Please design the front half of a snowman's white, egg-shaped body, about 850 mm wide. Heights are from the floor. It runs from 252 to 1,169 mm and meets the rear half in the upright plane through the axis. The rear half has the same outline, and shared tooling is welcome.

- Inside, steel hoops reach 318, 401, 373 and 296 mm to the side, and 277, 353, 325 and 256 to the front, at heights 420, 590, 1,005 and 1,156; the skin is bedded on them.
- 40 mm square legs stand in the seam plane, 240 mm either side, and cross the skin between 280 and 380.
- On the figure's right, a Ø25 arm tube crosses the seam at about 1,065, sloping down 45° and leaning forward 10°.
- On its left, a shoulder drive needs 64 mm in front of the seam from 1,018 upward.
- Three buttons with Ø15.8 pegs sit at 638, 808 and 978.

Visitors lean on it with 200 N at 800 mm. It sees rain and frost. We make 12 a year and can't laminate.

At twelve figures a year a shell this size calls for one cheap tool, so it is vacuum-formed from ABS. The wall is drawn at 3 mm. It needn't stand alone, since the hoops carry it; how far it gives between the hoops at 590 and 1,005 has to be tested.

The egg's widest section lies 12 mm behind the seam. The wall therefore still closes toward the front all the way from the trim line, and the shell draws off its tool. The rear half can come from the same tool, turned round.

Legs and arms pass through at the seam, in open notches, so the half can be pushed on from the front over a finished frame. The leg notches are 42 mm wide and 22 deep, the right arm's is 22 deep and the left shoulder's 64. They are routed. A leg reaches 20 mm in front of the seam. A notch 20.02 deep would clear it by only 0.02 mm, less than the tube's own tolerance, so a leg could hold the seam open; 22 leaves 2 mm. The rear half's designer is asked for the same depth behind the legs. Three Ø16 holes, drilled in a jig square to the surface, place the buttons. A UV-proof paint covers the outside.

CAD program (CadQuery, mm):

```python
"""Body front."""

import cadquery as cq

SKIN = 3
TRIM = 0.08  # the shell is drawn this far short of its seam, for the adhesive; the shop dresses the bond line to 0.5 or more
SINK = 12  # a formed half stops this far short of its widest section, for draft
EGG = [(0, 245), (160, 280), (270, 353), (329, 420), (388, 520), (413, 600), (424, 700), (423, 800), (412, 890), (386, 990), (343, 1090), (295, 1170), (250, 1230), (200, 1280), (115, 1335), (0, 1358)]
BODY_DEPTH = 0.9  # depth over width
BODY_BOTTOM, BODY_TOP = 252, 1169  # where the belly plate and the collar take over
RIGHT_NOTCH, NOTCH_DEPTH = (1025, 1100), 22  # way for the right arm's tube
SHOULDER_WAY = ((1018, 1190), 64)
BUTTON_Z = [638 + 170 * k for k in range(3)]
PEG_D = 16
LEG_GAP = 2  # between a leg and the floor of its notch, for the tolerances of tube, welding and routing
BASE_W = 600
RAIL_W = 30
RAIL_GAP = 60
LEG_X = BASE_W / 2 - RAIL_W - RAIL_GAP / 2  # casters, legs and feet stand over the gap between two rails
TUBE = 40


def profile(points):
    """A smooth rising outline, closed at both poles."""
    return cq.Edge.makeSpline([cq.Vector(r, 0, z) for r, z in points], [cq.Vector(1, 0, 0), cq.Vector(-1, 0, 0)])


def flattened(solid, x, y, z=1):
    return solid.transformGeometry(cq.Matrix([[x, 0, 0, 0], [0, y, 0, 0], [0, 0, z, 0]]))


def oval(points, depth, wall=0):
    """The outline (radius, height) turned about z and flattened in y; with wall, the room inside."""
    outline, widest = profile(points), max(r for r, z in points)
    places = [(outline.positionAt(k / 40), outline.tangentAt(k / 40)) for k in range(1, 40)]
    line = [(p.x - wall * t.z, p.z + wall * t.x) for p, t in places]
    bottom, top = (0, points[0][1] + wall), (0, points[-1][1] - wall)
    turned = (
        cq.Workplane("YZ")
        .spline([bottom, *line, top], tangents=[(1, 0), (-1, 0)])
        .close()
        .revolve(360, (0, 0, 0), (0, 1, 0))
    )
    return cq.Workplane(obj=flattened(turned.solids().val(), 1, (depth * widest - wall) / (widest - wall)))


def box(x=(-1000, 1000), y=(-1000, 1000), z=(-1000, 2200)):
    return cq.Workplane().box(x[1] - x[0], y[1] - y[0], z[1] - z[0], centered=False).translate((x[0], y[0], z[0]))


def egg_front(wall=0):
    """The egg of the body, set back for the front half."""
    return oval(EGG, BODY_DEPTH, wall).translate((0, SINK, 0))


def seat_on(solid, x, z):
    """Where a line from the front meets solid, with z along its normal and y upward."""
    inside = cq.Edge.makeLine(cq.Vector(x, -1000, z), cq.Vector(x, 0, z)).intersect(solid)
    point = min((v.Center() for v in inside.Vertices()), key=lambda p: p.y)
    face = max(solid.Faces(), key=lambda f: f.Area())
    normal = face.normalAt(point)
    return cq.Plane(point, cq.Vector(0, 0, 1).cross(normal), normal)


def body_notches():
    """Notches in the seam for the legs and the arm tubes: (x from, x to), depth, (z from, z to)."""
    legs = [((s * LEG_X - TUBE / 2 - 1, s * LEG_X + TUBE / 2 + 1), TUBE / 2 + LEG_GAP, (280, 380)) for s in (-1, 1)]
    arms = [(-1, RIGHT_NOTCH, NOTCH_DEPTH), (1, *SHOULDER_WAY)]
    return legs + [(sorted((s * 260, s * 390)), depth, z) for s, z, depth in arms]


egg = egg_front()
half = egg.intersect(box(y=(-1000, -TRIM), z=(BODY_BOTTOM, BODY_TOP - TRIM))).cut(egg_front(SKIN))

for x, depth, z in body_notches():
    half = half.cut(box(x, (-depth, 1), z))

pegs = [cq.Workplane(seat_on(egg.val(), 0, z)).cylinder(4 * SKIN, PEG_D / 2).val() for z in BUTTON_Z]

result = half.cut(cq.Compound.makeCompound(pegs))
```
